A moving stage mirror hangs from a hooked arm 51 mm wide, and this piece forms the arm's far side and closes its back. Positions are distance from the pan axis / height above the base: 7 mm spigots at 103 and 141.5 / 10.5; M3 screws at 101.5 and 138 / 186 and at 64 and 76 / 255; an M4 lead clip at 103 / 221; a lead leaving through a 25.4 mm grommet at 90 / 236.5, then tied down at 21 / 236 in a 5 mm sleeve with a 2.5 mm tie. Half of the pan motor's face rests here at height 176, on the axis (pilot 22, M3 on a 31 square). The column spans 93 to 150, a shield sits at 265.5, and the glass swings through out to 85, up to height 212. A 50 N sideways push on the head twists the column with 6 N m. 1,500 a year are needed.

Twist decides the shape: a flat side alone would resist 6 N m poorly. I fold the column's back wall out of the same sheet, so that corner needs no screws. The wall is 196 high and ends 0.4 short of the opposite side, room for the brake's scatter and the coat.

The sheet is 2 mm aluminium 5052, laser-cut and bent at a 2 mm inside radius. A relief slot ends the long fold where the outline starts to curve. The other fold is the motor's foot, with half of the 22.3 mm pilot hole and two screw holes.

An arch of nearly 36 mm radius, topping out at 221, lets the glass's edge pass. The spigot hole at 141.5 ends less than 1 mm from the back bend, so it is drilled after folding; cut flat, it would be pulled out of round.

Two small slots, leaning 25°, take the tie beside the sleeve. The M3 holes in the flat side are countersunk to stay flush.

The part in build123d (millimetres):

```python
"""Far cheek."""

from build123d import *

sheet = 2
seam = 0.4                                      # room at a folded edge for the brake's scatter and the powder coat
m3_clear = 3.4
m4_clear = 4.5
countersink_d = 5.8                             # 90 degree seat for ISO 7046 M3 heads
foot_xs, foot_z = (103, 141.5), 10.5
foot_hole = 7.3
back_x, front_x, arm_w, arm_top = 150, 93, 51, 265.5
back_top, back_r = 196, 89
arch_z, arch_r, hook_w, hook_z = 185.5, 80, 43, 174
big_hole, big_hole_d = (90, 236.5), 25.4
small_hole, small_hole_d = (57, 242), 19
far_screws = [(101.5, 186), (138, 186)]
clip_at = (103, 221)
cheek_tie, cheek_tie_lean = (21, 236), 25
wing_screw_x = 70
seat_l = 24
seat_screw_pitch = 12
seat_screw_z = 255
motor_pitch = 31
pilot_hole = 22.3
tie_w = 2.5
tie_t = 1
sleeve_d = 5
arm_in = arm_w / 2 - sheet
seat_screws = [(wing_screw_x + side * seat_screw_pitch / 2, seat_screw_z) for side in (-1, 1)]
motor_holes = [(u * motor_pitch / 2, v * motor_pitch / 2) for u, v in ((1, 1), (-1, 1), (-1, -1), (1, -1))]


def folded(plane, corners, t, r=None):
    """The section of a folded sheet, from the corners of its middle line."""
    with BuildLine() as middle:
        FilletPolyline(*corners, radius=(r or t) + t / 2)
    with BuildSketch(plane) as section:
        trace(middle.line, line_width=t)
    return section.sketch


def tie_slots():
    """Two slots for a cable tie that holds the tilt lead to a sheet."""
    with BuildSketch() as slots:
        with GridLocations(sleeve_d + tie_t + 0.9, 0, 2, 1):
            RectangleRounded(sheet, tie_w + 1, 0.4)
    return slots.sketch


def cheek_outline():
    """The hooked side of the arm, down to the fold of its foot."""
    fold = hook_z + 2 * sheet
    crown = (arch_r - hook_w / 2, arm_top)
    shoulder = (wing_screw_x + seat_l / 2, arm_top)
    with BuildSketch() as outline:
        with BuildLine():
            Polyline((front_x, arch_z), (front_x, 0), (back_x, 0), (back_x, back_top))
            RadiusArc((back_x, back_top), shoulder, -back_r)
            Line(shoulder, crown)
            RadiusArc(crown, (-hook_w / 2, arch_z), -arch_r)
            Polyline((-hook_w / 2, arch_z), (-hook_w / 2, fold), (hook_w / 2, fold), (hook_w / 2, arch_z))
            TangentArc((hook_w / 2, arch_z), (front_x, arch_z), tangent=(0, 1))
        make_face()
        for centre, d in ((big_hole, big_hole_d), (small_hole, small_hole_d)):
            with Locations(centre):
                Circle(d / 2, mode=Mode.SUBTRACT)
        with Locations(*[(x, foot_z) for x in foot_xs]):
            Circle(foot_hole / 2, mode=Mode.SUBTRACT)
    return outline.sketch


def cheek_foot(side):
    """Half of the pan motor's bracket, folded in from a cheek; the two halves close round the motor's pilot."""
    y, z = side * (arm_in + sheet / 2), hook_z + sheet / 2
    with BuildPart() as foot:
        extrude(folded(Plane.YZ, [(y, arch_z), (y, z), (side * seam, z)], sheet), amount=hook_w / 2, both=True)
        with Locations((0, 0, hook_z + sheet)):
            Hole(pilot_hole / 2, sheet)
            with Locations(*motor_holes):
                Hole(m3_clear / 2, sheet)
    return foot.part


def outside(side, x, z):
    """A place on a cheek's outer face, looking out."""
    return Pos(x, side * arm_w / 2, z) * Rot(-90 * side, 0, 0)


fold = back_x - 2 * sheet
with BuildPart() as cheek:
    with BuildSketch(Plane.XZ.offset(-arm_in)):
        add(cheek_outline())
        with Locations((fold, 0)):
            Rectangle(2 * sheet, back_top, align=Align.MIN, mode=Mode.SUBTRACT)
        with Locations((back_x, back_top + sheet / 2)):
            SlotCenterToCenter(5 * sheet, sheet, mode=Mode.SUBTRACT)
        with Locations(clip_at):
            Circle(m4_clear / 2, mode=Mode.SUBTRACT)
        with Locations(Pos(*cheek_tie) * Rot(0, 0, -cheek_tie_lean)):
            add(tie_slots(), mode=Mode.SUBTRACT)
    extrude(amount=sheet, dir=(0, 1, 0))
    x, y = back_x - sheet / 2, arm_in + sheet / 2
    extrude(folded(Plane.XY, [(fold - sheet, y), (x, y), (x, seam - arm_in)], sheet), amount=back_top, dir=(0, 0, 1))
    with Locations(*[outside(1, x, z) for x, z in far_screws + seat_screws]):
        CounterSinkHole(m3_clear / 2, countersink_d / 2, sheet, 90)
    with Locations(*[outside(1, x, foot_z) for x in foot_xs]):
        Hole(foot_hole / 2, sheet)
    add(cheek_foot(1))

result = cheek.part
```
